- Insulates one coil side from the steel slot it lies in. A motor has 24 slots, so 480,000 liners are needed a year.
- Slot, by radius from the motor's axis: round bottom of radius 1.87 centred at 27.7; straight walls, 7.5° each from the slot's centre line, out to 36.4, where the slot is 6.05 wide. Tooth tips then close it to a 2.2 mouth.
- Steel stack: 65 long. The end turns begin 3 mm beyond it at both ends.
- A separate closing strip covers the mouth and laps inside the liner.
- 230 V across each phase; windings up to 155 °C; soaked in varnish and baked.
- Every tenth of a millimetre taken here is lost to copper.

The liner has to bear 155 °C and the varnish oven, yet stay thin. Aramid paper does both at 0.25 mm. It is cut flat on a steel-rule die and folded hot over a form of the slot's shape, so one thickness serves throughout.

The section is a plain U that follows the round bottom and both walls up to radius 36.4. It stays open at the top for the wire. The tooth tips overhang each leg by (6.05 − 2.2)/2 = 1.9 mm, so the liner cannot slip out through the mouth while the coils go in.

It is 71 long, 3 more than the steel at each end. The wire therefore leaves the slot over paper and not over the sharp edge of the last lamination. Varnish fixes it to coil and core.

The part in build123d (millimetres):

```python
"""Slot liner."""

import math
from build123d import *

STACK = 65
STATOR_SLOTS = 24
TOOTH_W = 3.5
SLOT_ROOT_R = 27.7
SLOT_TOP_R = 36.4
LINER_T = 0.25
CUFF = 3


def tapered_slot(count, tooth, foot, top):
    """Corners of a slot between parallel teeth: up one wall, across its top and down the other."""
    half_pitch = math.pi / count
    return [(x, side * (x * math.sin(half_pitch) - tooth / 2) / math.cos(half_pitch)) for x, side in ((foot, -1), (top, -1), (top, 1), (foot, 1))]


HALF_PITCH = math.pi / STATOR_SLOTS
SLOT_ROOT = SLOT_ROOT_R * math.sin(HALF_PITCH) - TOOTH_W / 2  # radius of the slot's round bottom


def slot_corners(inset, foot, top):
    return tapered_slot(STATOR_SLOTS, TOOTH_W + 2 * inset, foot, top)


def slot_shape(inset, top):
    """A stator slot between parallel teeth, less `inset`, out to the radius `top`."""
    r = SLOT_ROOT - inset
    corners = slot_corners(inset, SLOT_ROOT_R - r * math.sin(HALF_PITCH), top)
    with BuildSketch() as slot:
        with BuildLine():
            ThreePointArc(corners[-1], (SLOT_ROOT_R - r, 0), corners[0])
            Polyline(*corners)
        make_face()
    return slot.sketch


with BuildPart() as liner:
    with BuildSketch(Plane.XY.offset(-CUFF)):
        add(slot_shape(0, SLOT_TOP_R))
        add(slot_shape(LINER_T, SLOT_TOP_R), mode=Mode.SUBTRACT)
    extrude(amount=STACK + 2 * CUFF)

result = liner.part
```
